This plate closes the front of a belt drive and guides a roller round its outside; 150 a year. Points are (across, up) from the module's centre, depths ahead of the belt's middle. It holds four 26 × 8 mm bearings at (±97.5, 16) and (±97.5, -45), 20 to 28 mm ahead, each with up to 230 N. The roller, 19 mm in diameter, 22.5 to 27.5 mm ahead, presses inward with 50 N; its centre runs up at ±126.15, round the upper bearings at a radius of 28.65, and across. Spacers with 12 mm noses and M4 screws end 18.5 mm ahead at (±45, -13) and (±45, 23). A tension axle's flat foot lies 17 mm ahead on the centre line, near -33, and needs 25 mm of height adjustment with an M5 screw. A ledge at -76 has M4 screws at ±60, 23 mm ahead. A slide passes 32 mm ahead.

The roller's path fixes the outline: its edge must lie 9.5 mm inside the path, which gives a radius of 19.15 mm at the upper corners and a plate 233 mm wide. I use that milled edge itself as the track, so no separate rail has to be aligned with the bearings. The plate is cut from aluminium tooling plate and left bare, so the track's wear under the roller must be tested.

At 12 mm thick it spans 17 to 29 mm ahead of the belt. That supports the roller's full width and stays 3 mm behind the slide. The bearing seats are 26.01 mm wide and 11 mm deep from the rear, leaving a 1 mm lip in front and 6.1 mm of wall to the track.

The spacer seats are 1.5 mm deep with blind M4 threads, so no spacer screw shows in front. A slot 5.5 × 31 mm gives the tension screw its height adjustment. The ledge's M4 threads enter the bottom edge.

The part in build123d (millimetres):

```python
"""Front plate. Carries the front bearings; its edge is the track of the roller.
x is across and y up from the module's centre; z runs forward from the rear face, 17 mm ahead of the belt's middle."""

from math import pi
from build123d import *

LEAD_IN = 0.5
PITCH = {3: 0.5, 4: 0.7, 5: 0.8, 6: 1, 8: 1.25}
RUN_OUT = 1.5  # pitches of core hole under a blind thread
BACK_BOTTOM = -76
LEDGE_FRONT_AT = (-60, 60)
LEDGE_TAP = 8
BELT_PITCH = 5
TEETH = 36
PITCH_R = BELT_PITCH * TEETH / (2 * pi)
PULLEY_X, UPPER_V, LOWER_V = 97.5, 16, -45
PULLEYS = [(PULLEY_X, UPPER_V), (-PULLEY_X, UPPER_V), (-PULLEY_X, LOWER_V), (PULLEY_X, LOWER_V)]
BEARINGS = {"6000": (10, 15.1, 26, 8), "6900": (10, 13.8, 22, 6), "6800": (10, 12.9, 19, 5)}  # bore, inner ring, outside, width
HOUSING = {number: round(sizes[2] + 0.01, 2) for number, sizes in BEARINGS.items()}  # middle of H7: an outer ring that stands still slides in
FRONT_T = 12
FRONT_LIP = 1
FRONT_BORE = 24
ROLLER_D, ROLLER_W = BEARINGS["6800"][2:]
TRACK_R = PITCH_R - ROLLER_D / 2
SPACERS = [(x, v) for x in (-45, 45) for v in (-13, 23)]
NOSE_D = 12
SPACER_SEAT = 1.5
SPACER_TAP = 7.2
TENSION_SLOT_V = -35
TENSION_SLOT_L = 31
TENSION_SLOT_W = 5.5
DOWN = (Align.CENTER, Align.CENTER, Align.MAX)


def on_bottom(z, points):
    return [Location((x, y, z), (180, 0, 0)) for x, y in points]


def on_side(normal, points):
    return [Plane(p, z_dir=normal).location for p in points]


def bore(places, d, depth):
    with Locations(*places):
        Cylinder(d / 2, depth, align=DOWN, mode=Mode.SUBTRACT)


def seat(places, d, depth):
    """A bored or reamed hole with a lead-in."""
    bore(places, d, depth)
    with Locations(*places):
        Cone(d / 2, d / 2 + LEAD_IN, LEAD_IN, align=DOWN, mode=Mode.SUBTRACT)


def blind_thread(places, size, depth):
    bore(places, size, depth)
    bore(places, size - PITCH[size], depth + RUN_OUT * PITCH[size])


def arch(radius, bottom):
    """The outline at that radius round the two upper pulleys, closed at the bottom."""
    with BuildSketch() as outline:
        with Locations((0, bottom)):
            Rectangle(2 * (PULLEY_X + radius), UPPER_V + radius - bottom, align=(Align.CENTER, Align.MIN))
        fillet(outline.vertices().group_by(Axis.Y)[-1], radius)
    return outline.sketch


def tension_slot():
    with BuildSketch() as slot, Locations((0, TENSION_SLOT_V)):
        SlotOverall(TENSION_SLOT_L, TENSION_SLOT_W, rotation=90)
    return slot.sketch


with BuildPart() as part:
    extrude(arch(TRACK_R, BACK_BOTTOM), FRONT_T)
    bore(on_bottom(0, PULLEYS), FRONT_BORE, FRONT_T)
    seat(on_bottom(0, PULLEYS), HOUSING["6000"], FRONT_T - FRONT_LIP)
    seat(on_bottom(0, SPACERS), NOSE_D, SPACER_SEAT)
    blind_thread(on_bottom(SPACER_SEAT, SPACERS), 4, SPACER_TAP)
    extrude(tension_slot(), FRONT_T, mode=Mode.SUBTRACT)
    blind_thread(on_side((0, -1, 0), [(x, BACK_BOTTOM, FRONT_T / 2) for x in LEDGE_FRONT_AT]), 4, LEDGE_TAP)

result = part.part
```
